A safety scanner watches the floor of a guarded cell from three places. One kind of mount must suit all of them, 36 a year.

1. The scanner weighs 0.7 kg. Its back flange is 150 mm wide, 40 high and 8 thick, with two holes for M6 x 16 screws, 132 mm apart and 20 mm above its underside.
2. At two places the mount goes on a steel post's face, which looks the same way as the scanner. Measured sideways from the scanner's middle, that face runs from 100 to 140 mm, with both edges rounded to 4.5 mm.
3. At the third it stands on top of a level steel rail. The scanner's underside must be 8 mm above the rail.
4. The scanner must not lose its aim. Its screws are driven from the front, and the back may be out of reach.

Two kinds of mounting would suggest two brackets, but one flat plate does both jobs if it is long on one side. I make it 215 x 50 mm, reaching 80.5 mm to one side of the scanner's middle and 134.5 to the other. The long end laps 34.5 mm over the post's face and leaves 5.5 mm of that face bare for a weld along the end. Only the first 1 mm of that is flat, but a 3 mm weld still fits: at its far side the rounded edge has dropped by just 0.5 mm. On the rail, the lower edge takes the weld, and it lies 8 mm below the scanner's underside as asked.

The back may be closed off, so the two M6 holes are tapped. The screws reach 16 - 8 = 8 mm past the flange, and the plate is 8 mm thick, so every turn is used. Mild steel welds to posts and rail alike. The outline is laser-cut with 3 mm corners, and the threads are tapped in a jig.

The part in CadQuery (millimetres):

```python
"""Scanner plate, drawn lying on its back: x runs sideways from the scanner's middle, y up from the scanner's underside, z from the plate's back to the scanner."""

import cadquery as cq

SCANNER_HOLES = [(-66, 20), (66, 20)]
SCANNER_PLATE = (215, 50)
SCANNER_PLATE_THICK = 8
SCANNER_RISE = 8
SCANNER_THREADS = 6

result = (
    cq.Workplane("XY")
    .center(27, SCANNER_PLATE[1] / 2 - SCANNER_RISE)
    .rect(*SCANNER_PLATE)
    .extrude(SCANNER_PLATE_THICK)
    .edges("|Z")
    .fillet(3)
    .faces(">Z")
    .workplane(origin=(0, 0, 0))
    .pushPoints(SCANNER_HOLES)
    .hole(SCANNER_THREADS)
)
```
